This part closes a lighter's body from below and stands flat on the table, in full view. Sizes run from the column's axis (front is -y) and from the body's foot. The foot is a 21.2 mm round with a housing 14 to 16 mm wide reaching y = -25; it has an 18.7 mm bore and M2 threads at x = ±5.2, y = -10. A 4 mm flint tube stands at y = -12.4, starting 1.2 mm below the foot, in a pocket 6.4 mm wide; a spring pulls it down with 4.7 N. On the axis, the tank's 9.5 mm end, with flats 8.4 mm apart, reaches 1.3 mm below the foot and mustn't turn under 55 N mm. A 2 mm felt ring, 15.6 mm across with a 10 mm hole, must be squeezed to 1.6 mm under the tank, whose underside is 2.6 mm above the foot. The filler's 8 mm head and the flint screw's 7.5 mm head hang 2.9 and 3.2 mm below it. 100,000 a year.

The heads hang up to 3.2 mm below the foot, so I make the base 3.5 mm high and hollow it 2.3 mm from below. That leaves a 1.2 mm floor and a 1 mm rim to stand on. With this many levels and holes at 100,000 a year, it is a zinc die casting with one parting plane and 2° of draft outside. It is polished and chromed.

A spigot 18.5 mm across and 1 mm high centres the base in the body's bore and leaves the felt its 1.6 mm. The hole through it has flats 8.6 mm apart, which key the tank's end.

The floor alone would grip the flint tube over only 1.2 mm, so a 6.2 mm boss lengthens the seat to 4.7 mm. This seat is drilled and reamed to 3.97 mm, a press fit of 0.03 mm. Grinding the rim flat also removes the gate.

The part in CadQuery (millimetres):

```python
"""Base. It stands on the table at z = 0, so the body's foot is at z = BASE_H; x and y run from the column's axis."""

import cadquery as cq
from math import radians, tan

BASE_H = 3.5
COLUMN_D = 20
BAND_D = 21.2
FRONT, FRONT_R, CORNER_R, BLEND_R = -25, 12, 4.5, 2
FLANK, FLANK_DRAFT = 7.9, 2  # half width of the housing, carried on to the column's axis
BORE_D = 18.7
BASE_LIP, BASE_R, BASE_DRAFT = 0.55, 0.5, 2
RECESS, RIM_W, SPIGOT_H, SPIGOT_PLAY = 2.3, 1, 1, 0.1
BOSS_D, BOSS_H, TUBE_SEAT = 6.2, 3.5, 3.97
BASE_SCREWS = [(-5.2, -10), (5.2, -10)]
SCREW_CLEAR = 2.4
FLINT_Y = -12.4
TUBE_D = 4
TANK_D = 16
END_BOSS_D = 9.5
END_FLATS = 8.4


def housing_plan(grow, rear):
    corners = [(FLANK + grow + y * tan(radians(FLANK_DRAFT)), y) for y in (FRONT - 2, rear)]
    outline = corners + [(-x, y) for x, y in corners[::-1]]
    return (
        cq.Sketch()
        .polygon(outline + outline[:1])
        .push([(0, FRONT + FRONT_R)])
        .circle(FRONT_R + grow, mode="i")
        .reset()
        .vertices("<Y")
        .fillet(CORNER_R + grow)
        .reset()
    )


def keyhole_plan(column_d, grow):
    notches = cq.selectors.BoxSelector((-COLUMN_D, -COLUMN_D / 2, -1), (COLUMN_D, -1, 1))
    return (
        housing_plan(grow, -COLUMN_D / 4)
        .circle(column_d / 2)
        .clean()
        .reset()
        .vertices(notches)
        .fillet(BLEND_R)
        .reset()
    )


def base_recess():
    plan = keyhole_plan(BAND_D + 2 * (BASE_LIP - RIM_W), BASE_LIP - RIM_W)
    return cq.Workplane("XY").placeSketch(plan).extrude(RECESS, taper=2 * BASE_DRAFT)


def base_casting():
    base = (
        cq.Workplane("XY")
        .placeSketch(keyhole_plan(BAND_D + 2 * BASE_LIP, BASE_LIP))
        .extrude(BASE_H, taper=BASE_DRAFT)
        .faces(">Z")
        .edges()
        .fillet(BASE_R)
        .cut(base_recess())
    )

    spigot_plan = (
        cq.Sketch()
        .circle(BORE_D / 2 - SPIGOT_PLAY)
        .push([(0, -BORE_D / 2)])
        .rect(TUBE_D, 2)
        .reset()
        .clean()
    )
    spigot = (
        cq.Workplane("XY", origin=(0, 0, BASE_H))
        .placeSketch(spigot_plan)
        .extrude(SPIGOT_H, taper=2 * BASE_DRAFT)
    )
    boss = cq.Solid.makeCone(
        BOSS_D / 2, BOSS_D / 2 - 0.15, BOSS_H, pnt=cq.Vector(0, FLINT_Y, BASE_H)
    )

    hole_plan = (
        cq.Sketch()
        .circle(END_BOSS_D / 2 + SPIGOT_PLAY)
        .rect(END_FLATS + 2 * SPIGOT_PLAY, TANK_D, mode="i")
        .vertices()
        .fillet(1)
        .reset()
        .push(BASE_SCREWS)
        .circle(SCREW_CLEAR / 2 - 0.1)
        .reset()
    )
    holes = (
        cq.Workplane("XY", origin=(0, 0, RECESS))
        .placeSketch(hole_plan)
        .extrude(BASE_H + BOSS_H - RECESS, taper=-BASE_DRAFT)
    )
    return base.union(spigot).union(boss).cut(holes)


tube_seat = (
    cq.Workplane("XY", origin=(0, FLINT_Y, 0))
    .circle(TUBE_SEAT / 2)
    .extrude(BASE_H + BOSS_H)
)

result = base_casting().cut(tube_seat)
```
